This is the inner body of a 50 mm caster wheel, 18 mm wide. It runs on two ball bearings, 22 mm outside and 7 mm wide, which lie flush with its faces; a 4 mm spacer keeps their inner rings apart, and their shields are 19.2 mm across. A polyurethane tread is moulded over it afterwards and will not bond to it, yet must neither roll off sideways nor creep round. The wheel carries 600 N standing, and a brake on the tread holds up to 150 N at 25 mm radius. The trolley it belongs to has to stay light and cheap. 300,000 a year.

Polypropylene is light, cheap and tough, and moulds in one shot. With no bond to rely on, shape must hold the tread. A 29 mm hub carries a flange at each face, 36 mm across, and a middle rib of 40 mm; the tread fills the two grooves and cannot roll off. Four cross ribs in the grooves stop it creeping. The brake's 3,750 N·mm presses on them with only about 2.5 MPa.

The bearing seats are 21.8 mm, 0.2 under the rings, and 7 mm deep, with a short lead-in cone. Moulding scatter may use up much of that grip, so the first parts need measuring. Between the seats a step of 19.6 mm bore catches the outer rings but not the shields. It is 4 mm long, like the spacer, so bearings pressed home carry no side load.

Ribs and flanges are 2.5 mm at the tip and taper outward, which releases them from the mould.

CAD program (FreeCAD, mm):

```python
"""Wheel core. A hub with two flanges; the tread fills the grooves between them and is keyed by the ribs."""

import math

import FreeCAD as App
import Part
from FreeCAD import Vector

CORE_D = 36
WHEEL_W = 18
HUB_D, RIB_D, CORE_RIB, CORE_TAPER, CORE_KEYS = 29, 40, 2.5, 0.3, 4
CORE_STEP_D, BEARING_GRIP = 19.6, 0.2  # the bearings are pressed home to a step as long as the spacer
SEAT_LEAD = 0.4
BEARING_D = 22
BEARING_W = 7

seat, hub, rim, face = (BEARING_D - BEARING_GRIP) / 2, HUB_D / 2, CORE_D / 2, WHEEL_W / 2
tip, root = CORE_RIB / 2, CORE_RIB / 2 + CORE_TAPER

origin, axis = Vector(0, 0, 0), Vector(0, 0, 1)

# flanges, grooves and middle rib
points = [(0, 0), (RIB_D / 2, 0), (RIB_D / 2, tip), (hub, root), (hub, face - tip - root), (rim, face - 2 * tip), (rim, face), (0, face)]
profile = Part.makePolygon([Vector(r, 0, z) for r, z in points + points[:1]])
half = Part.Face(profile).revolve(origin, axis, 360)
groove_edges = [e for e in half.Edges if isinstance(e.Curve, Part.Circle) and abs(e.Curve.Radius - hub) < 1e-6]
half = half.makeFillet(1, groove_edges)
core = half.fuse(half.mirror(origin, axis))

# cross ribs carry the brake's torque
points = [(hub - 1, -root), (rim - 1, -tip), (rim - 1, tip), (hub - 1, root)]
outline = Part.makePolygon([Vector(x, y, tip - face) for x, y in points + points[:1]])
key = Part.Face(outline).extrude(Vector(0, 0, 2 * (face - tip)))
for i in range(CORE_KEYS):
    core = core.fuse(key.rotated(origin, axis, i * 360 / CORE_KEYS))

core = core.cut(Part.makeCylinder(CORE_STEP_D / 2, WHEEL_W, Vector(0, 0, -face)))
lead_h = SEAT_LEAD / math.tan(math.radians(60 / 2))
for side in (1, -1):
    mouth, inward = Vector(0, 0, side * face), Vector(0, 0, -side)
    core = core.cut(Part.makeCylinder(seat, BEARING_W, mouth, inward))
    core = core.cut(Part.makeCone(seat + SEAT_LEAD, seat - SEAT_LEAD, 2 * lead_h, mouth, inward))

result = core
Part.show(result)
```
